Each foot of the robot rolls on one axle with two pressed-on wheels and the last gear of its drive. Take positions along the axle from the foot's mid-plane, positive toward the gear.

The wheels have blind 1.97 mm bores, which start 12.7 mm out on each side and end at 16.5. The gear has a 2.24 mm bore and must sit from 4.9 to 7.4, fixed both in turning and along the axle. It goes on from the negative end, before the wheels. Plastic bearings, 2.16 mm at their tightest, end 12.4 mm out on each side.

The drive gives up to 20 mN m. A child may press on the foot with 20 N, half on each wheel, at the tyre's middle 15.6 mm out. Two per robot makes 120,000 a year.

The gear has to pass the whole negative end, wheel seat included, and still grip at its own place. So the axle is 2 mm wire with a thicker seat of 2.3 mm for the gear's 2.24 mm bore. A 0.3 mm taper leads the gear on, and a 3 mm collar from 7.4 to 8.0 stops it.

The ends are at ±16.5 mm, so each wheel is pressed home until it meets the floor of its bore. That sets the track without a gauge and leaves 0.3 mm beside the bearings. Chamfered ends help the wheels on.

On smooth seats, only friction on 0.06 and 0.03 mm of interference would carry the 20 mN m, and it fades as the plastic creeps. So all three seats have a straight rolled knurl that bites into the plastic: the gear's from 5.3 to 7.1, 2.4 mm over its crests, and the wheels' from 13 to 16 mm out on each side, 2.1 mm over theirs, which still passes the bearings and the gear's bore.

With 10 N on a wheel, 3.2 mm outside its bearing, the stress is 32 / 0.785 = 41 MPa, far below what steel wire bears.

At 120,000 a year the seat and collar are upset by cold heading, and the knurls are rolled after it. Turning them would mean cutting 3 mm bar down to 2 mm over nearly the whole length.

CAD program (CadQuery, mm):

```python
"""Axle."""

import cadquery as cq

AXLE = 2
WHEEL_X = 12.7
WHEEL_WIDTH = 4.8
WHEEL_FLOOR = 1
GEAR_SEAT, AXLE_COLLAR = 2.3, (3, 0.6)
GEAR_PLANES = [5, 8, 10.4, 12.5]
OUTPUT_GEAR = (GEAR_PLANES[0] - 0.1, GEAR_PLANES[1] - 0.6)


def wire_pin(d, half, upset=()):
    """Profile of a length of wire with chamfered ends, and with what is upset between them."""
    return [(0, -half), (d / 2 - 0.3, -half), (d / 2, 0.4 - half), *upset, (d / 2, half - 0.4), (d / 2 - 0.3, half), (0, half)]


AXLE_HALF = WHEEL_X + WHEEL_WIDTH - WHEEL_FLOOR

# Straight rolled knurls of wheels and gear: from, to, and the diameter that their ridges rise from
KNURLS = [(0.5 - AXLE_HALF, -WHEEL_X - 0.3, AXLE), (OUTPUT_GEAR[0] + 0.4, OUTPUT_GEAR[1] - 0.3, GEAR_SEAT), (WHEEL_X + 0.3, AXLE_HALF - 0.5, AXLE)]
KNURL_RISE, KNURL_RIDGES = 0.05, 24


def axle_profile():
    """The output gear passes over the wheel's knurl, onto a thicker seat and against a collar."""
    (d, thick), (low, top), r = AXLE_COLLAR, OUTPUT_GEAR, GEAR_SEAT / 2
    return wire_pin(AXLE, AXLE_HALF, [(AXLE / 2, low), (r, low + 0.3), (r, top), (d / 2, top), (d / 2, top + thick), (AXLE / 2, top + thick)])


profile = axle_profile()

part = cq.Workplane("XZ").polyline(profile).close().revolve(360, (0, 0, 0), (0, 1, 0))

ridge = [(-KNURL_RISE, -2 * KNURL_RISE), (KNURL_RISE, 0), (-KNURL_RISE, 2 * KNURL_RISE), (-KNURL_RISE, -2 * KNURL_RISE)]
for start, end, d in KNURLS:  # only the ridges are drawn, not the furrows that rolling presses between them
    ridges = cq.Sketch().parray(d / 2, 0, 360, KNURL_RIDGES).polygon(ridge).reset()
    part = part.union(cq.Workplane("XY", origin=(0, 0, start)).placeSketch(ridges).extrude(end - start))

result = part
```
